A model car's throttle and brake rods are 3 mm wires, each with a coil spring threaded over it. Something has to hold the far end of each spring on the wire, at a place the mechanic can adjust with a hexagon key. Both springs are 5 mm inside and up to 7 mm outside. They sit at 24 and 20.5 mm, are squeezed to no less than 12 mm, and then push with up to 50 N. They must not buckle or scrape on the wire. Two per car, 1,200 a year, in dust and fuel mist.

One turned piece serves both rods, because the springs share their inside diameter. The head is 9 mm across and 5 mm long, so a 7 mm spring bears fully on it. An M3 thread from one side takes a set screw that grips the wire; the wall there is 2.95 mm, enough for a 3 mm long screw.

A sleeve of 4.7 mm runs 11.5 mm into the spring and keeps it straight and off the wire. It stops 0.5 mm short of the 12 mm to which the spring is squeezed, so it never takes the load itself. The bore is 3.1 mm, which leaves the sleeve a wall of 0.8 mm. 6061-T6 turns cleanly at that thickness, and anodising protects it.

The part in CadQuery (millimetres):

```python
"""Spring collar."""

import cadquery as cq

LEAD_IN = 0.3

WIRE_D = 3
ROD_COLLAR_D = 9
ROD_COLLAR_L = 5
SLEEVE_L = 11.5

collar = (
    cq.Workplane("XY")
    .circle(ROD_COLLAR_D / 2)
    .extrude(ROD_COLLAR_L)
    .edges("%CIRCLE")
    .chamfer(LEAD_IN)
    # its sleeve guides the spring
    .faces("<Z")
    .workplane()
    .circle(4.7 / 2)
    .extrude(SLEEVE_L)
    .faces(">Z")
    .workplane()
    .hole(WIRE_D + 0.1)
    # the sleeve's 0.8 mm tip stays square
    .faces(">Z")
    .edges(cq.selectors.RadiusNthSelector(0))
    .chamfer(LEAD_IN)
)

drilled = cq.Workplane("YZ", origin=(0, 0, ROD_COLLAR_L / 2)).circle(3 / 2).extrude(ROD_COLLAR_D)

result = collar.cut(drilled)
```
